- Keeps metal from rubbing on metal in the free hinges of a leg brace, one on each side of the moving tongue.
- On the hinge axis: a 4 mm thick titanium tongue, 20 wide with a round end, turns in a titanium fork's slot 5.1 wide.
- A bronze bush of 10.03 outside diameter stands 0.5 out of each face of the tongue and passes through this part.
- Swings at every step, and up to 120° in sitting down. Side load is light, and nobody will grease it.
- Sweat and drips.
- 1,600 a year, four to a brace.

The slot leaves (5.1 − 4) / 2 = 0.55 mm on each side of the tongue. A 0.5 mm washer fills it with 0.05 mm to spare. Titanium galls on titanium, so the washer is acetal, which slides dry and doesn't rust.

A bush that stands 0.5 mm out ends level with the washer. Its bronze end meets the fork together with the washer, and rubs there as soon as the acetal wears or its sheet is a little thin. The slot has only 0.05 mm to spare for a thicker washer, so the cure lies in the bush: its designer is asked to shorten it by 0.1 mm at each end, to stand 0.4 mm out of the tongue. The washer then stands 0.1 mm proud of it, and that much acetal can wear away before metal meets metal. Until the bush is shortened, the washer doesn't keep metal off metal, and the hinge mustn't be made.

The bore is 10.25 mm, 0.22 mm over the bush, so the washer can turn freely on it. The outside is 20 mm, the width of the tongue. That gives π/4 × (20² − 10.25²) = 232 mm² of bearing face, and nothing stands out past the tongue's sides. A plain ring from thin sheet needs no tool when it is laser-cut.

CAD program (CadQuery, mm):

```python
"""Pivot washer."""

import cadquery as cq

BUSH_D = 10
PIVOT_WASHER = (20, 0.5)


def washer(bore, outside, thick):
    return cq.Workplane("XY").circle(outside / 2).circle(bore / 2).extrude(thick)


result = washer(BUSH_D + 0.25, *PIVOT_WASHER)
```
